Under the latch hole in a centrifuge's housing, this part guides a sprung ejector, catches drips above the electrics and carries a sliding steel catch on its top face. From that face and the hole's axis, 7 mm bosses with holes for 2.9 mm tapping screws end level with the face, 20 mm to the left and right; the ejector is 11.6 mm across, with a 15.5 mm flange that has four notches 2.6 mm wide and lies 27.5 mm down when the lid is shut, 1 mm lower in a slam, and 25.5 mm higher when it is open; its spring, 7.6 mm outside, 6.2 mm inside and 84 mm long when free, stands on a seat 37 mm down. The catch pushes the ejector sideways with up to 14 N, a bowl stands 17 mm behind the axis, and 3,000 are needed a year.

Guide, drip cup and slideway come together in one injection moulding of acetal, on which steel slides without grease. Walls are 2 mm thick throughout.

The top plate, 52 x 22 mm, is screwed to the two bosses and carries the catch. Below it the well is closed, so drips collect there. Its upper bore is about 16 mm wide and ends in a ledge 29 mm down, 0.5 mm below the flange's lowest point in a slam. A narrower pocket, 8 mm deep, seats the spring.

Four ribs run up the bore to 0.5 mm below the top. They fit the flange's notches and leave 11.8 mm between them at the foot, so the ejector stays upright when the catch pushes on it.

A free spring 84 mm long and only 7.6 mm wide would buckle. A cross-shaped post 28 mm high and 5.9 mm wide stands inside it and guides its lower half when the ejector is up. Bore, ribs and post are drafted to leave the mould.

CAD program (CadQuery, mm):

```python
"""Latch cup. The hole's axis is z, and the top face that carries the catch lies at z = 168 (CATCH_LOW), not at 0."""

import cadquery as cq

RIB_DRAFT = 0.6
LINER_Z = 191
LATCH_Z = 169
CUP_SCREWS = (-20, 20)
CATCH_T = 2
CATCH_W = 20
CATCH_LOW = LATCH_Z - CATCH_T / 2
HEAD_L = 3.5
TIP_Z = CATCH_LOW - HEAD_L
SOCKET_TOP = LINER_Z - 1
EJECTOR_D, EJECTOR_BORE, EJECTOR_FLANGE, EJECTOR_CROWN, EJECTOR_L = 11.6, 8.6, 15.5, 3.5, SOCKET_TOP - CATCH_LOW + 2
CUP_T, CUP_RIB, OVERTRAVEL = 2, 1.8, 1.5
LIFT_L = 30
LIFT_D = 7.6
LIFT_WIRE = 0.7
LIFT_SEAT = TIP_Z - EJECTOR_CROWN - LIFT_L


def turned(*points):
    """A solid of revolution about z through (r, z), or (r, z, corner radius)."""
    outline = [p[:2] for p in points]
    section = cq.Sketch().polygon(outline + outline[:1])
    for r, z, radius in (p for p in points if len(p) == 3):
        section = section.reset().vertices(cq.selectors.NearestToPointSelector((r, z, 0))).fillet(radius)
    return cq.Workplane("XZ").placeSketch(section.reset()).revolve(360, (0, 0, 0), (0, 1, 0))


r, well, ledge, t = EJECTOR_FLANGE / 2 + 0.2, EJECTOR_BORE / 2, TIP_Z - EJECTOR_L - OVERTRAVEL, CUP_T

cup = (
    cq.Workplane("XY", origin=(0, 0, CATCH_LOW))
    .rect(2 * CUP_SCREWS[1] + 12, CATCH_W + 2)
    .extrude(-t)
    .edges("|Z")
    .fillet(4)
    .pushPoints([(x, 0) for x in CUP_SCREWS])
    .hole(2 * 1.7)
)
cup = cup.union(turned((0, LIFT_SEAT - t), (well + t - 0.2, LIFT_SEAT - t, 1), (well + t, ledge - t), (r + t, ledge - t, 1), (r + t + 0.3, CATCH_LOW), (0, CATCH_LOW)))
cup = cup.cut(turned((0, LIFT_SEAT), (well - 0.2, LIFT_SEAT), (well, ledge, 0.5), (r, ledge), (r + 0.3, CATCH_LOW), (0, CATCH_LOW)))

# ribs hold the ejector upright against the catch's push
ribs = (
    cq.Workplane("XY", origin=(0, 0, ledge))
    .polarArray(EJECTOR_D / 2 + 0.12, 0, 360, 4)
    .rect(3, CUP_RIB, centered=(False, True))
    .extrude(CATCH_LOW - ledge - 0.5, taper=RIB_DRAFT)
)

# guide for the spring
a, b = (LIFT_D - 2 * LIFT_WIRE - 0.3) / 2, 1.8 / 2
guide = (
    cq.Workplane("XY", origin=(0, 0, LIFT_SEAT))
    .polyline([(a, -b), (a, b), (b, b), (b, a), (-b, a), (-b, b), (-a, b), (-a, -b), (-b, -b), (-b, -a), (b, -a), (b, -b)])
    .close()
    .extrude(LIFT_L - OVERTRAVEL - 0.5, taper=RIB_DRAFT)
)

result = cup.union(ribs).union(guide)
```
